- Lets a firefighter aim a robot's water cannon by hand when its power has failed.
- It sits on the plain end of a worm shaft, 11.97 mm across. The shaft stands 28 mm out of a flat cover, the datum face.
- Screw heads on that cover are 2.8 mm high and must be cleared.
- Torque: a light turn for panning; about 3 N m to raise the barrel, by estimate.
- Used with wet, thick gloves. A spanner may be at hand.
- It turns with the shaft whenever the motor runs, so nothing may catch a sleeve or a cable.
- It must come off for changing the shaft seal behind it.
- 200 a year.

Three newton metres on a 44 mm knob needs about 140 N at the rim, too much for a wet glove. A crank would do it easily but would whirl round whenever the motor runs. So I keep a round knob and put a 24 mm hexagon on its end, 8 mm long. A 250 mm spanner then needs about 12 N. If power comes back while the spanner is on, it whirls round as a crank would, and the knob can't prevent that. So the robot's stop button must be pressed before the spanner goes on and stay pressed until it is off, and a label beside the knob must say so. I ask the designer of the housing behind the cover for that label: thin aluminium, 50 x 16 mm, glued round the housing's 66 mm end, with SPANNER ONLY WITH STOP PRESSED on three lines in letters 3.5 mm high. The 44 mm knob doesn't hide it there, and it stays put when the knob turns.

Six flutes, 3.5 mm deep and 20 mm long, give fingers a hold for panning. They stop 6 mm short of the inner end, and the set screw sits between two of them, where the metal is full.

The knob is turned from 6061 and anodised. Its 12 mm bore is reamed 25 mm deep, and 22 mm of it sit on the shaft when the knob starts 6 mm from the cover. One radial M6 set screw holds it, so it comes off with a single key when the seal is due.

CAD program (build123d, mm):

```python
"""Hand knob. z = 0 is its inner end, 6 mm out from the cover's face, and z points away from the cover."""

import functools
from math import cos, radians, sin
from build123d import *

def polar(radius, angle):
    return radius * cos(radians(angle)), radius * sin(radians(angle))


def ring_of(radius, count, start=0):
    return [polar(radius, start + 360 * k / count) for k in range(count)]


def outline(*corners):
    """A polygon through corners (x, y) or (x, y, corner radius)."""
    turn = sum(a[0] * b[1] - b[0] * a[1] for a, b in zip(corners, corners[1:] + corners[:1]))
    with BuildSketch() as sketch:
        Polygon(*[c[:2] for c in corners[::1 if turn > 0 else -1]], align=None)
        for x, y, radius in (c for c in corners if len(c) == 3):
            fillet(sketch.vertices().sort_by_distance((x, y, 0))[0], radius)
    return sketch.sketch


def half_section(*corners):
    """Half the section of a round piece about Z, through corners (diameter, z) or (diameter, z, chamfer)."""
    spots, points = [Vector(c[0] / 2, c[1]) for c in corners], []
    for k, (corner, here) in enumerate(zip(corners, spots)):
        if len(corner) == 3:
            points += [here + (spots[n % len(spots)] - here).normalized() * corner[2] for n in (k - 1, k + 1)]
        else:
            points.append(here)
    return Plane.XZ * outline(*[(p.X, p.Y) for p in points])


def drilled(diameter, depth, places):
    """Drills into the part at each place, against the place's z."""
    with Locations(*places):
        Cylinder(diameter / 2, depth, align=(Align.CENTER, Align.CENTER, Align.MAX), mode=Mode.SUBTRACT)


def facing(origin, z_dir, x_dir=None):
    return Plane(origin=origin, x_dir=x_dir, z_dir=z_dir).location


def on_top(points, z):
    return [Pos(x, y, z) for x, y in points]


def round_about(diameter, z, count, start=0):
    """Places on a cylinder about Z that look outward."""
    return [facing((x, y, z), (x, y, 0), (0, 0, 1)) for x, y in ring_of(diameter / 2, count, start)]


def hexagon_end(flats, z0, z1):
    """Cuts six flats between z0 and z1 on the round piece that is being built."""
    with BuildSketch(Plane.XY.offset(z0)) as waste:
        Circle(flats)
        RegularPolygon(flats / 2, 6, major_radius=False, mode=Mode.SUBTRACT)
    extrude(waste.sketch, z1 - z0, mode=Mode.SUBTRACT)


KNOB_L = 34
KNOB_BORE = 25
KNOB_SCREW = 9
KNOB_GRIP, KNOB_FLATS, FLUTE_D, FLUTE_L, FLUTES = 26, 24, 12, 20, ring_of(24.5, 6, 30)  # a spanner raises the barrel


@functools.cache
def make_hand_knob():
    with BuildPart() as part:
        revolve(half_section((12, 0, 0.5), (44, 0, 1), (44, KNOB_GRIP, 2), (27, KNOB_GRIP), (27, KNOB_L, 1), (0, KNOB_L),
                             (0, KNOB_BORE + 4.5), (11.8, KNOB_BORE + 1), (11.8, KNOB_BORE), (12, KNOB_BORE)))
        hexagon_end(KNOB_FLATS, KNOB_GRIP, KNOB_L)
        drilled(FLUTE_D, FLUTE_L, on_top(FLUTES, KNOB_GRIP))
        drilled(6, 22, round_about(44, KNOB_SCREW, 1))
    return part.part


result = make_hand_knob()
```
